Behind the lower cover of a hybrid solar inverter, one part carries the terminals for the power cables in a sealed, dry room; we need 20,000 a year. From the case's middle (x) and underside (y), it rests on M4 pillars at x −184/−80/71, y 54; (186, 76); and x −184/−40/104/165, y 186, and enters through an opening x ±195, y 34 to 272, with battery bars dropping past at y 251. It takes M4 screws at x −132/−110/60/113/166, y 79/145 (terminal blocks, whose M8 and M10 nuts are tightened in place), x −34/16, y 112 (rail), x 40/188, y 182/236, x −68/24, y 164/232, (−186, 200), (−128, 165), (−128, 236) (pillars) and (−14, 195) (cable tie); M8 insulators at (−158, 164), (−158, 225), (−98, 225); an earth bar's M6 screws at x −38/54, y 54; and M6 insulators at x 88/180, y 54.

Almost everything here is a hole in one plane, so the part is a flat plate, 386 × 206 and 2 mm thick. Galvanised steel holds small threads better than aluminium of that thickness, and in a dry room it needs no paint.

Twenty-four of the holes are M4 threads. Bare sheet would give 2 / 0.7, or under three turns. The die therefore draws a collar 1.7 mm deep behind each, which makes 3.7 / 0.7 = 5.3 turns without a separate nut. At 20,000 a year, a die that pierces, collars, taps and blanks pays for itself.

The width leaves 2 mm on each side of the opening, so the plate goes straight in with its terminals already fitted. The upper edge stops at y 244, 7 mm short of the battery bars.

The pillar screws get 4.5 mm holes. Insulators are bolted from behind through 9 and 6.6 mm holes, and the earth bar's two 8.7 mm holes take pressed-in M6 nuts.

CAD program (CadQuery, mm):

```python
"""Bay plate."""

import cadquery as cq

CLEAR = {3: 3.4, 4: 4.5, 5: 5.5, 6: 6.6, 8: 9, 10: 11}  # ISO 273 medium
CLINCH = {3: (4.2, 6.3, 1.5), 4: (5.4, 7.9, 2), 5: (6.4, 8.7, 2), 6: (8.7, 11, 4)}  # hole, body, height


def grid(xs, ys):
    return [(x, y) for y in ys for x in xs]


def row(middle, pitch, count):
    return [middle + pitch * (k - (count - 1) / 2) for k in range(count)]


def around(middles, offsets):
    return [(x + dx, y + dy) for x, y in middles for dx, dy in offsets]


GUARD_PILLARS = grid([40, 188], [182, 236])
COMMS_PILLARS = grid([-68, 24], [164, 232])
BAY_W, BAY_BOTTOM, BAY_TOP, BAY_T, BAY_COLLAR = 386, 38, 244, 2, 1.7
BAY_SUPPORTS = [(-184, 54), (-80, 54), (71, 54), (186, 76)] + grid([-184, -40, 104, 165], [186])
BLOCK_Y = 112
BLOCK_L = 56
BLOCK_EAR = 10
BATTERY_X = -121
BATTERY_EARS = row(0, 22, 2)
BARS_X = -128
PLUS_X, MINUS_X = row(BARS_X, 60, 2)
FUSE_SPAN = 61
FUSE_Y = 194.5
INSULATORS = grid([PLUS_X], row(FUSE_Y, FUSE_SPAN, 2)) + [(MINUS_X, FUSE_Y + FUSE_SPAN / 2)]
AC_BLOCKS = grid(row(113, 53, 3), [BLOCK_Y])
BAR_FEET = grid(row(0, 92, 2), [0])
EARTH_AT = (8, 54)
NEUTRAL_AT = (134, 54)
RAIL_AT = (-9, BLOCK_Y)
RAIL_SCREWS = grid(row(0, 50, 2), [0])
GUARD_LEGS = [(-186, 200), (BARS_X, 165), (BARS_X, GUARD_PILLARS[-1][1])]
BLOCK_EAR_Y = row(0, BLOCK_L + BLOCK_EAR, 2)
BLOCK_SCREWS = around([(BATTERY_X, BLOCK_Y)], grid(BATTERY_EARS, BLOCK_EAR_Y)) + around(AC_BLOCKS, grid([0], BLOCK_EAR_Y))
BAY_SADDLE = (-14, 195)
BAY_TAPS = BLOCK_SCREWS + GUARD_PILLARS + GUARD_LEGS + COMMS_PILLARS + around([RAIL_AT], RAIL_SCREWS) + [BAY_SADDLE]


def drill(body, points, d):
    return body.faces(">Z").workplane(origin=(0, 0, BAY_T)).pushPoints(points).hole(d)


plate = (
    cq.Workplane("XY")
    .center(0, (BAY_BOTTOM + BAY_TOP) / 2)
    .rect(BAY_W, BAY_TOP - BAY_BOTTOM)
    .extrude(BAY_T)
    .edges("|Z")
    .fillet(3)
)
for points, d in ((BAY_SUPPORTS, CLEAR[4]), (INSULATORS, CLEAR[8]), (around([NEUTRAL_AT], BAR_FEET), CLEAR[6]),
                  (around([EARTH_AT], BAR_FEET), CLINCH[6][0])):
    plate = drill(plate, points, d)

# drawn collars lengthen the M4 threads
collars = cq.Workplane("XY").pushPoints(BAY_TAPS).circle((4 + BAY_T) / 2).extrude(-BAY_COLLAR)
plate = drill(plate.union(collars), BAY_TAPS, 4)

result = plate
```
